- Links a servo motor's shaft to a pinion and turns in two ball bearings. Datum: motor face, z = 0.
- Motor shaft 14 h6, reaching z 30; must come out without dismantling the bearings.
- Clamp ring: 17 mm bore, z 8.5 to 18.5, held below by a 17 x 1 circlip. Its 2 mm key pin reaches 1.2 mm inward.
- Bearings: 20 mm bore, z 20 to 44, inner rings 26.5 mm outside. An M20 x 1 nut, 4 mm high, clamps them from above.
- Seal 18 x 24 x 3 at z 48.5.
- Pinion shank: 12.025 mm, pressed in from z 52.2 down to 40.2. Gear's underside at z 53.
- Torque: 4.2 N m, peak 8.4, at 1,000 rpm.
- Required: 1,200 a year.

Shaft, bearings and pinion must share one axis, so both bores, the bearing seat and the seal track are ground true to each other. The steel is 42CrMo4 bar at about 30 HRC, turned and used without further hardening.

The socket is 14.02 mm and runs from z 6 to 31, 1 mm past the shaft's end. Two crossed slits, 2.2 mm wide and 12 deep, part its mouth into four jaws; one slit also takes the key pin. Under the collar the jaws thin to 16.2 mm outside over 4 mm. They bend there, and the clamp ring presses only on their free ends.

The 25 mm collar backs the lower bearing without reaching past its inner ring. Above the 20.005 mm seat come a thread relief, the M20 x 1 thread and an 18 mm nose for the seal. The nose ends at z 52.2, 0.8 mm under the gear.

CAD program (OpenSCAD, mm):

```openscad
// Input hub. Socket with four necked jaws, collar, bearing seat, the lock nut's thread and the seal's track. Origin where the motor's face lies.

$fn = 96;
eps = 0.01;

LEAD = 0.5;  // lead-in of bores, spigots and seats
SLIP = 0.02;  // play of a pilot, taken off the shaft
SINK = 0.3;  // chamfer at the jaws' ends, the seat's end and the mouth of the pinion's bore
ROOT_R = 0.5;  // inside corners at the socket's floor and the neck's root
PINION_W = 9;  // face widths
GEAR_W = 8.5;
ROW_Z = 20.5;  // with RACE_RING_H and GEAR_W, it sets the gear's height
RELIEF_DEEP = 0.2;
RACE_RING_H = 6;
GEAR_Z = ROW_Z - RACE_RING_H - GEAR_W;
ADAPTER_H = 28;
CLAMP_Z = 13.5;
PLATE_H = 19;
LIP_H = 3;
NUT_ROOM_H = 4.5;
BALL_BORE = 20;
BALL_W = 12;
MOUNT_Z = ADAPTER_H + PLATE_H;
NUT_Z = MOUNT_Z - LIP_H;
UPPER_BALL_Z = NUT_Z - BALL_W;
LOWER_BALL_Z = UPPER_BALL_Z - BALL_W;
INPUT_SEAL_Z = NUT_Z + NUT_ROOM_H;
PINION_DROP = 0.3;  // under the gear's top face: a matched pair may be 0.5 narrower than drawn (ISO 492)
PINION_Z = MOUNT_Z + GEAR_Z + GEAR_W - PINION_DROP - PINION_W;
SOCKET_D = 14.02;  // F7 for a servo shaft 14 h6 x 30; the lower bearing's fit closes it by 0.008 at most
SOCKET_END = 6;
SOCKET_FLOOR = 31;
SOCKET_OUT_D = 17;
COLLAR_D = 25;
NOSE_D = 18;
SEAT_D = BALL_BORE + 0.005;  // k5
THREAD_D = 20;
THREAD_RELIEF_D = 18.4;
THREAD_RELIEF_W = 2;
THREAD_Z = NUT_Z - 0.2;
THREAD_END = INPUT_SEAL_Z - (THREAD_D - NOSE_D) / 2;
SEAT_END = THREAD_Z - THREAD_RELIEF_W;
SHANK_BORE = 12;
SOCKET_SLIT_W = 2.2;
SLIT_DEPTH = 12;
SLIT_ANGLES = [0, 90];  // four jaws
JAW_NECK_D = 16.2;  // the jaws bend in this neck, and the clamp ring presses only on their free ends
JAW_NECK_L = 4;
JAW_RAMP = 1;
UNDERCUT_R = 1;
CLAMP_W = 10;
COLLAR_Z = CLAMP_Z + CLAMP_W / 2;
JAW_NECK_Z = COLLAR_Z - JAW_NECK_L;
SHAFT_GROOVE_D = 16.2;
SHAFT_GROOVE_W = 1.1;
SHAFT_GROOVE_Z = COLLAR_Z - CLAMP_W - SHAFT_GROOVE_W - 0.1;

socket = SOCKET_D / 2;
out = (SOCKET_OUT_D - SLIP) / 2;
seat = SEAT_D / 2;
nose = NOSE_D / 2;
bore = SHANK_BORE / 2;
relief = THREAD_RELIEF_D / 2;
thread = THREAD_D / 2;
neck = JAW_NECK_D / 2;

// Points of a quarter arc, clockwise from angle a.
function quarter(centre, r, a, steps = 24) =
    [for (i = [0:steps]) centre + r * [cos(a - 90 * i / steps), sin(a - 90 * i / steps)]];

module section() {
    difference() {
        polygon(concat(
            [[socket + LEAD, SOCKET_END], [out - SINK, SOCKET_END], [out, SOCKET_END + SINK], [out, JAW_NECK_Z],
             [neck, JAW_NECK_Z + JAW_RAMP]],
            quarter([neck + ROOT_R, COLLAR_Z - ROOT_R], ROOT_R, 180),
            [[COLLAR_D / 2, COLLAR_Z], [COLLAR_D / 2, LOWER_BALL_Z], [seat, LOWER_BALL_Z],
             [seat, SEAT_END - SINK], [seat - SINK, SEAT_END], [relief, SEAT_END],
             [relief, THREAD_Z], [thread, THREAD_Z], [thread, THREAD_END], [nose, INPUT_SEAL_Z],
             [nose, PINION_Z - LEAD], [nose - LEAD, PINION_Z],
             [bore + SINK, PINION_Z], [bore, PINION_Z - SINK], [bore, SOCKET_FLOOR]],
            quarter([socket - ROOT_R, SOCKET_FLOOR - ROOT_R], ROOT_R, 90),
            [[socket, SOCKET_END + LEAD]]
        ));
        translate([SHAFT_GROOVE_D / 2, SHAFT_GROOVE_Z])
            square([1, SHAFT_GROOVE_W]);
        translate([seat - RELIEF_DEEP + UNDERCUT_R, LOWER_BALL_Z + UNDERCUT_R])
            circle(UNDERCUT_R);
    }
}

module hub() {
    difference() {
        rotate_extrude()
            section();
        for (a = SLIT_ANGLES)
            rotate([0, 0, a])
                translate([-SOCKET_SLIT_W / 2, -COLLAR_D / 2, SOCKET_END - eps])
                    cube([SOCKET_SLIT_W, COLLAR_D, SLIT_DEPTH + eps]);
    }
}

hub();
```
